Each of a drone's two splayed legs has a pair of upright plates, 35 mm apart, and we need 1,200 plates a year. With x from the hub's axis and y from the floor, the head meets a level plate with its underside at y = 281.5 and thickness of 2.5 mm, which has 7.1 mm long slots at x = 36, 49 and 62. A 2.5 mm tie plate, top face at y = 261.5, pushes 7 mm long tabs through at x = 41 and 53, and posts 20 mm long draw it toward the upper plate. A 10 mm skid tube crosses at (191, 9). A 1.5 mm web starts at (54.5, 275) and runs down and outward, 28° from vertical, with 5 mm tabs at 10, 49, 88.5, 121.5, 153, 197, 234.5 and 277 mm. The 3 kg drone stands on four such plates, on grass or hard ground.

At 7.4 N per foot, acting about 142 mm outside the head, the plate sees roughly 1 N m at its top and almost none at the foot. It is therefore widest near the head and tapers down to the skid.

I route it from 2.5 mm black G10 glass-epoxy. Three tabs on top enter the upper plate and two slots below take the tie, so the head is held at two levels against tilting. Above those slots the head is 20.05 mm high, slightly more than the posts, so the tie's screws clamp it.

Ten windows follow the outer edge and leave slanted bars. The inner edge is scalloped. Eight screw holes take standoffs to the partner plate.

The foot is an eye of 9 mm radius with a 10.2 mm hole, which leaves 3.9 mm round the tube. The hole has a 0.5 mm chamfer on one face to start the tube. The eye's edge touches hard ground before the tube does, and will wear first.

CAD program (CadQuery, mm):

```python
"""Leg side."""

import math
import cadquery as cq


def polar(radius, angle, centre=(0, 0)):
    return centre[0] + radius * math.cos(math.radians(angle)), centre[1] + radius * math.sin(math.radians(angle))


THIN, THICK = 1.5, 2.5
WINDOW_R = 1.5
TAB, HUB_TAB = 5, 7
PLAY, THICK_PLAY, PINCH = 0.2, 0.3, 0.1
ROW_PLAY = 0.1  # along the slots for the tie plate, whose tabs enter several in a row
THIN_SLOT, THICK_SLOT = THIN + PLAY, THICK + THICK_PLAY
TAB_R, LEAD_IN = 0.4, 0.5  # a tab's tip is rounded and chamfered to find the slot
CORNER_D, CORNER_INSET = 0.8, 0.25  # a slot's corners are drilled out, so that a square tab enters
RELIEF_R = 0.8  # notches beside a tab and in the slots of the leg roots let flat bear on flat
SCREW_HOLE = 3.2
SADDLE_POST = 20
SADDLE_Z = 259  # undersides, from the floor
GEAR_Z = SADDLE_Z + THICK + SADDLE_POST
SADDLE_TABS = [41, 53]
SKID_D = 10
SKID_R = 191
EYE_R = 9
SKID_CENTRE = (SKID_R, EYE_R)
LEG_HEAD_IN, LEG_HEAD_OUT, LEG_HEAD_BOTTOM = 26, 72, 252.5
LEG_BACK = (146, 160)
LEG_SCALLOPS = [(44, LEG_HEAD_BOTTOM), (73, 218), (90, 181), (118, 141), (137.5, 99), (163.5, 57)]
EYE_TANGENTS = (196, 18)  # where the inner and the outer edge meet the eye, degrees
LEG_TOP_TABS = [36, 49, 62]
LEG_STANDOFFS = [(33, 270), (87.5, 251), (61, 244.5), (95.5, 182.5), (140.5, 160), (159.5, 112), (142, 100.5), (183, 23)]
LEG_WINDOWS = [
    [(69, 255), (75, 261), (84, 247), (77.5, 239)],
    [(82.5, 230), (93, 241.5), (103.5, 224.5), (92, 212.5)],
    [(93.5, 210.5), (105, 222.5), (113, 208), (101.5, 196)],
    [(106.5, 186), (118, 199.5), (128, 181.5), (115.5, 169.5)],
    [(117, 167.3), (129.3, 179), (136.5, 165), (125, 152)],
    [(130, 142.5), (141, 154.5), (149.5, 136), (139.5, 125)],
    [(141, 122.5), (151, 133.5), (158, 117.5), (149, 107.5)],
    [(153.5, 98.5), (161, 106), (168.5, 86.5), (163, 81)],
    [(164.3, 78.7), (169.5, 83.7), (176.5, 66), (172.5, 63)],
    [(174.3, 60.5), (177.7, 62.5), (184.5, 47), (181.5, 45.5)],
]
LEG_WEB_START = (54.5, 275)
LEG_SPLAY = 28
LEG_WEB_BARS = [49, 88.5, 121.5, 153, 197, 234.5]
LEG_WEB_TABS = [10, *LEG_WEB_BARS, 277]


def along(start, slope, stations):
    """Places on a sloping line, each turned along it."""
    return [cq.Location(cq.Vector(*polar(s, slope, start), 0), cq.Vector(0, 0, 1), slope) for s in stations]


def windows(*outlines):
    """Windows with round corners, one for each list of corner points."""
    sketch = cq.Sketch()
    for corners in outlines:
        sketch = sketch.polygon([*corners, corners[0]])
    return sketch.vertices().fillet(WINDOW_R).reset()


def slot(length, width):
    """A square-ended slot with drilled corners."""
    return (
        cq.Workplane()
        .rect(length, width)
        .extrude(THICK)
        .rarray(length - 2 * CORNER_INSET, width - 2 * CORNER_INSET, 2, 2)
        .circle(CORNER_D / 2)
        .extrude(THICK)
    )


def root_slot():
    """A slot of a leg's root. Its corners are notched sideways, so that the tab bears on the whole of each end."""
    x, y = (HUB_TAB + ROW_PLAY) / 2, THICK_SLOT / 2
    return (
        cq.Workplane()
        .moveTo(-x, -y)
        .threePointArc((-x + RELIEF_R, -y - RELIEF_R), (-x + 2 * RELIEF_R, -y))
        .lineTo(x - 2 * RELIEF_R, -y)
        .threePointArc((x - RELIEF_R, -y - RELIEF_R), (x, -y))
        .lineTo(x, y)
        .threePointArc((x - RELIEF_R, y + RELIEF_R), (x - 2 * RELIEF_R, y))
        .lineTo(-x + 2 * RELIEF_R, y)
        .threePointArc((-x + RELIEF_R, y + RELIEF_R), (-x, y))
        .close()
        .extrude(THICK)
    )


def lead_in(length, sheet):
    """The wedge that chamfers the top of an edge which lies along x and faces +y."""
    return (
        cq.Workplane("YZ")
        .polyline([(0, sheet - LEAD_IN), (0, sheet), (-LEAD_IN, sheet)])
        .close()
        .extrude(length / 2, both=True)
    )


eye_in, eye_out = (polar(EYE_R, a, SKID_CENTRE) for a in EYE_TANGENTS)
inner_edge = [*LEG_SCALLOPS, eye_in]

outline = cq.Workplane().moveTo(LEG_HEAD_OUT, GEAR_Z)
for x in reversed(LEG_TOP_TABS):
    left, right, tip = x - HUB_TAB / 2, x + HUB_TAB / 2, GEAR_Z + THICK
    outline = (
        outline.lineTo(right + 2 * RELIEF_R, GEAR_Z)
        .threePointArc((right + RELIEF_R, GEAR_Z - RELIEF_R), (right, GEAR_Z))
        .lineTo(right, tip - TAB_R)
        .tangentArcPoint((-TAB_R, TAB_R))
        .lineTo(left + TAB_R, tip)
        .tangentArcPoint((-TAB_R, -TAB_R))
        .lineTo(left, GEAR_Z)
        .threePointArc((left - RELIEF_R, GEAR_Z - RELIEF_R), (left - 2 * RELIEF_R, GEAR_Z))
    )
outline = outline.lineTo(LEG_HEAD_IN, GEAR_Z).lineTo(LEG_HEAD_IN, LEG_HEAD_BOTTOM).lineTo(*inner_edge[0])
for k in (0, 2, 4):
    outline = outline.threePointArc(*inner_edge[k + 1:k + 3])
side = (
    outline.threePointArc((SKID_R, 0), eye_out)
    .threePointArc(LEG_BACK, (LEG_HEAD_OUT, GEAR_Z))
    .close()
    .extrude(THICK)
)

for x in LEG_TOP_TABS:
    side = side.cut(lead_in(HUB_TAB, THICK).translate((x, GEAR_Z + THICK, 0)))
side = side.cut(cq.Workplane().placeSketch(windows(*LEG_WINDOWS)).extrude(THICK))

web_slot = slot(TAB + PLAY, THIN_SLOT).val()
for place in along(LEG_WEB_START, LEG_SPLAY - 90, LEG_WEB_TABS):
    side = side.cut(cq.Workplane(obj=web_slot.moved(place)))
# Above these slots the head is higher than the tie plate's posts, so the tie's screws clamp it to the upper plate.
for x in SADDLE_TABS:
    side = side.cut(root_slot().translate((x, GEAR_Z - SADDLE_POST - PINCH / 2 - THICK_SLOT / 2, 0)))

side = side.pushPoints(LEG_STANDOFFS).circle(SCREW_HOLE / 2).cutBlind(THICK)
side = (
    side.faces(">Z")
    .workplane(origin=(*SKID_CENTRE, THICK))
    .cskHole(SKID_D + PLAY, SKID_D + PLAY + 2 * LEAD_IN, 90)
)

result = side
```
